A palletizing arm is driven by a hub on a 16 mm gearbox shaft, and this part sets how far the hub slides on. The shaft steps up to 20 mm; the hub's flat end, 25 mm across with a 16 mm bore, must stop 6 mm from that step, and a 5 mm wide key, whose top is 10 mm from the shaft's axis, begins 4 mm from the step. The part turns with the shaft inside a fixed 50 mm bore, sees only a hand push of about 100 N before the hub is clamped, and is needed 200 times a year.

The length does the work here: 6 mm, faced square, from the shaft's step to the hub. A ring turned from 303 bar gives that in one chucking and needs no coating.

The bore is 16.5 mm, so it slides freely over the 16 mm shaft but still rests on the 20 mm step with a 1.75 mm wide rim. Less the keyway, that rim has about 90 mm², so a 100 N push makes 1.1 N/mm².

The key reaches 2 mm into the ring's length. A plain ring would stop against it, so a 5 mm keyway is broached right through, to 10.3 mm from the axis. This leaves 0.3 mm over the key.

The outside is 24 mm. It stays within the hub's 25 mm end and leaves 1.4 mm of wall at the keyway's corners, enough for a part that carries no torque.

The model, in FreeCAD:

```python
"""Shaft spacer. Between the gearbox shaft's step and the hub: its length alone sets how far the hub slides on"""

import FreeCAD as App
import Part
from FreeCAD import Vector

SHAFT_L = 37
SHAFT_STEP = 5
KEY_W = 5
KEYWAY_TOP = 10.3
HUB_PILOT_L = 7
CHEEK_IN = 40
CHEEK_T = 10
CHEEK_OUT = CHEEK_IN + CHEEK_T
UPPER_IN = 32
HUB_END = UPPER_IN + HUB_PILOT_L  # the hub's flat end, from the arm's middle plane
SHAFT_SPACER, SHAFT_SPACER_L = (16.5, 24), CHEEK_OUT - SHAFT_STEP - HUB_END


def keyway():
    return Part.makeBox(KEYWAY_TOP, KEY_W, 4 * SHAFT_L, Vector(0, -KEY_W / 2, -2 * SHAFT_L))


spacer = Part.makeCylinder(SHAFT_SPACER[1] / 2, SHAFT_SPACER_L)
spacer = spacer.cut(Part.makeCylinder(SHAFT_SPACER[0] / 2, SHAFT_SPACER_L))
spacer = spacer.cut(keyway()).removeSplitter()

result = spacer
Part.show(result)
```
